Lower half of a drone's slide-in battery; users pull it out by hand, without tools. Datum: midplane x=0, battery's front y=0, underside z=0; mm.

What it meets:
- Lid: same outline, 37.4 x 73, joined for good at z=8.8; its top is at z=15.
- Drone: bay 37.8 wide, roof z=15.2. Its floor is two ribs 1.2 wide at x=±12, with their tops at z=-0.2; between them it's open down to z=-2.4. Tail sill with inner face y=65.6, top z=-0.2, to latch behind; it has two notches 1.8 wide, 1.2 deep, at x=±9.8. Outside begins at y=67.
- Pouch cell: 34 x 50 x 10, 35 g, tabs forward; a crash mustn't load the tabs.
- Charging board: 34.6 x 15 x 1, top at z=8.8, at the front. Sockets on it: 12 wide at x=0, 7.5 wide at x=12.

It must refuse to go in upside down. 100,000 a year, plus spares.

I build the latch into the tray, as a 14 mm wide tongue, 1.5 thick, in the floor. Its barb must rise 1.1 mm over the sill, some 15 mm from the root: 1.5 x 1.5 x 1.1 / 15² = 1.1% strain, which suits moulded ABS. Half a millimetre of play behind the sill lets it click home at every tolerance.

Two ribs carry the cell at z = 3.3, clear of the lifted tongue. A bulkhead in front and two stops behind stand 0.4 mm from the cell, so in a crash it meets them before its tabs are pulled. The bulkhead also backs the charging board.

Two rails under the floor fit the sill's notches; turned over, they foul the bay. The end outside the drone has ribs to pinch.

The rim has a step that locates the lid, with a 0.3 mm ridge that melts in ultrasonic welding. Walls and floor are 1 mm.

The model, in build123d:

```python
"""Pack tray, drawn where it sits in the drone: the battery's front is y = -1 and its underside z = 15.2."""

import math
from build123d import *

RIB = 1.2
SILL_T = 1.4
TAIL_Y = 66
PACK_W = 37.4
PACK_FRONT = -1
PACK_BACK = TAIL_Y + 6
PACK_Z = 15.2
PACK_SEAM = 24
PACK_WALL = 1
GRIP_RIB_YS, GRIP_RIB = (TAIL_Y + 1.4, TAIL_Y + 3.7), 0.8  # on the end that stands out of the tail
KEY_RAIL_X, KEY_RAIL_H = 9.8, 1  # the tail's sill takes these rails one way up only
STEP_W, STEP_H, DIRECTOR_W, DIRECTOR_H = 0.5, 0.4, 0.4, 0.3  # the pack's step joint, and the ridge on it that melts in the ultrasonic weld
LATCH_W = 14
LATCH_T = 1.5
LATCH_Y = 49
LATCH_BARB = 1.3
LATCH_PLAY = 0.5
CELL_L = 50
CELL_Y = 41.8
CELL_Z = 18.5
CELL_PLAY, CELL_STOP_T, CELL_STOP_X = 0.4, 0.9, (8.5, 18)  # two stops behind the cell, from beside the latch into the side walls
CHARGER_L = 15
USB_X = 12
CHARGER_Y = PACK_FRONT + PACK_WALL + 0.1 + CHARGER_L / 2
PLUG_W = 12
BOARD_T = 1
CUT = Mode.SUBTRACT


def tan(degrees):
    return math.tan(math.radians(degrees))


def pair(*places):
    """Each place on the left side and on the right."""
    return [(side * p[0], *p[1:]) for p in places for side in (1, -1)]


def draw(sketch, height, draft, mode):
    """Extrudes a level sketch up or down, narrowing by the draft."""
    way = Vector(0, 0, math.copysign(1, height))
    solids = extrude(sketch, abs(height), dir=way, mode=Mode.PRIVATE).solids()
    if draft:
        base = Plane(sketch.faces()[0].center(), z_dir=way)
        solids = [s.draft([f for f in s.faces() if abs(f.normal_at().Z) < 0.5], base, draft) for s in solids]
    add(solids, mode=mode)


def pad(places, w, l, z0, z1, mode=Mode.ADD, draft=0.5, r=0, turn=0):
    """Ribs, pads or pockets, w by l at z0, that widen toward z1."""
    more = abs(z1 - z0) * tan(draft)
    with BuildSketch(Plane.XY.offset(z1)) as outline:
        with Locations(*places):
            if r:
                RectangleRounded(w + 2 * more, l + 2 * more, r + more, rotation=turn)
            else:
                Rectangle(w + 2 * more, l + 2 * more, rotation=turn)
    draw(outline.sketch, z0 - z1, draft, mode)


def across(corners, width, mode=Mode.ADD, x=0):
    """A side view (y, z), extruded evenly across."""
    with BuildSketch(Plane.YZ.offset(x)) as outline:
        Polygon(*corners, align=None)
    extrude(outline.sketch, width / 2, both=True, mode=mode)


def slab(x0, x1, y0, y1, z0, z1, mode=Mode.ADD):
    with Locations(((x0 + x1) / 2, (y0 + y1) / 2, (z0 + z1) / 2)):
        Box(abs(x1 - x0), abs(y1 - y0), abs(z1 - z0), mode=mode)


def pack_half(far):
    """Tray or lid, from the seam to its far face, with the ribs that it is pinched by."""
    way, lean = math.copysign(1, far - PACK_SEAM), 2 * abs(far - PACK_SEAM) * tan(0.5)
    middle, length = [(0, (PACK_FRONT + PACK_BACK) / 2)], PACK_BACK - PACK_FRONT
    with BuildPart() as half:
        pad(middle, PACK_W - lean, length - lean, far, PACK_SEAM, r=1.5)
        fillet(half.faces().sort_by(Axis.Z)[-1 if way > 0 else 0].edges(), 0.8)
        pad([(0, y) for y in GRIP_RIB_YS], PACK_W + 2 * GRIP_RIB, 1, far - way, PACK_SEAM, r=0.4)
        pad(middle, PACK_W - lean - 2 * PACK_WALL, length - lean - 2 * PACK_WALL, far - way * PACK_WALL, PACK_SEAM - way, CUT, r=0.5)
    return half.part


def pack_rim(inset):
    """The seam's outline, so far inside the pack's wall."""
    with BuildSketch(Plane.XY.offset(PACK_SEAM)) as rim:
        with Locations((0, (PACK_FRONT + PACK_BACK) / 2)):
            RectangleRounded(PACK_W - 2 * inset, PACK_BACK - PACK_FRONT - 2 * inset, 1.55 - inset)
    return rim.sketch


def latch_way():
    with BuildPart() as way:
        pad([(0, PACK_BACK + 1)], LATCH_W + 2, 6, PACK_Z + PACK_WALL, PACK_SEAM + 1)
    return way.part


def pack_ports(more=0):
    with BuildPart() as ports:
        pad([(0, PACK_FRONT)], PLUG_W + 0.2 + more, 3, PACK_SEAM + 4.6, PACK_SEAM - 1)
        pad([(USB_X, PACK_FRONT)], 8 + more, 3, PACK_SEAM + 2.9, PACK_SEAM - 1)
    return ports.part


floor, back, barb = PACK_Z + PACK_WALL, PACK_Z + LATCH_T, TAIL_Y - SILL_T - LATCH_PLAY
bulkhead, inside = CHARGER_Y + CHARGER_L / 2 + 0.7, PACK_W - PACK_WALL
stop_x, stop, end = sum(CELL_STOP_X) / 2, CELL_Y + CELL_L / 2 + CELL_PLAY, PACK_BACK - PACK_WALL + 0.2
with BuildPart() as tray:
    add(pack_half(PACK_Z))
    with BuildPart():  # the step that locates the lid, with the energy director
        extrude(pack_rim(PACK_WALL - STEP_W), STEP_H)
        extrude(pack_rim(PACK_WALL - 0.02), STEP_H, mode=CUT)
        with BuildPart():
            ridge = PACK_WALL - STEP_W / 2 - 0.01
            draw(pack_rim(ridge - DIRECTOR_W / 2).moved(Pos(0, 0, STEP_H)), DIRECTOR_H, 30, Mode.ADD)
            draw(pack_rim(ridge + DIRECTOR_W / 2 - DIRECTOR_H * tan(30)).moved(Pos(0, 0, STEP_H + DIRECTOR_H)), -DIRECTOR_H, 30, CUT)
        add(pack_ports(0.4), mode=CUT)
    pad(pair((KEY_RAIL_X, (PACK_FRONT + TAIL_Y) / 2 + 0.5)), RIB, TAIL_Y - PACK_FRONT - 1, PACK_Z - KEY_RAIL_H, PACK_Z + 0.3, r=0.5)
    pad(pair((12.5, CELL_Y)), RIB, CELL_L - 6, CELL_Z, floor - 0.5)  # carry the cell clear of the latch
    pad([(0, LATCH_Y - 1.2)], 25, RIB, back + 1, floor - 0.5)  # stiffens the latch's root
    # the board lies between the front wall and a bulkhead, which three ribs tie together; the cell stands clear behind it
    pad([(0, bulkhead)], inside, RIB, PACK_SEAM, floor - 0.5)
    pad([(x, (PACK_FRONT + bulkhead) / 2 + 0.2) for x in (-10, 0, 10)], 0.9, bulkhead - PACK_FRONT - 0.6, PACK_SEAM - 4, floor - 0.5)
    pad(pair(*((17.1, CHARGER_Y + y) for y in (-4.5, 4.5))), 2, 1, PACK_SEAM - BOARD_T, floor - 0.5)
    # in a crash the cell meets the bulkhead, or these stops, before its tabs are pulled; two ribs back each on the end wall
    pad(pair((stop_x, stop + CELL_STOP_T / 2)), CELL_STOP_X[1] - CELL_STOP_X[0], CELL_STOP_T, PACK_SEAM, floor - 0.5)
    pad(pair(*((x, (stop + end) / 2) for x in (CELL_STOP_X[0] + CELL_STOP_T / 2, stop_x))), CELL_STOP_T, end - stop, PACK_SEAM, floor - 0.5)
    add(latch_way(), mode=CUT)
    slab(-LATCH_W / 2 - 1, LATCH_W / 2 + 1, LATCH_Y, PACK_BACK + 1, PACK_Z - 1, floor, CUT)
    tab = PACK_Z - 1.4
    across([(LATCH_Y - 1, back), (LATCH_Y - 1, PACK_Z), (barb - 3.6, PACK_Z), (barb - 0.6, PACK_Z - LATCH_BARB), (barb, PACK_Z - LATCH_BARB), (barb, PACK_Z),
            (TAIL_Y + 0.5, PACK_Z), (TAIL_Y + 0.9, tab), (PACK_BACK - 1.8, tab), (PACK_BACK - 1.2, tab - 0.8), (PACK_BACK, tab - 0.8), (PACK_BACK, tab + 1.6),
            (TAIL_Y + 2.6, tab + 1.6), (TAIL_Y + 1.2, back)], LATCH_W)

result = tray.part
```
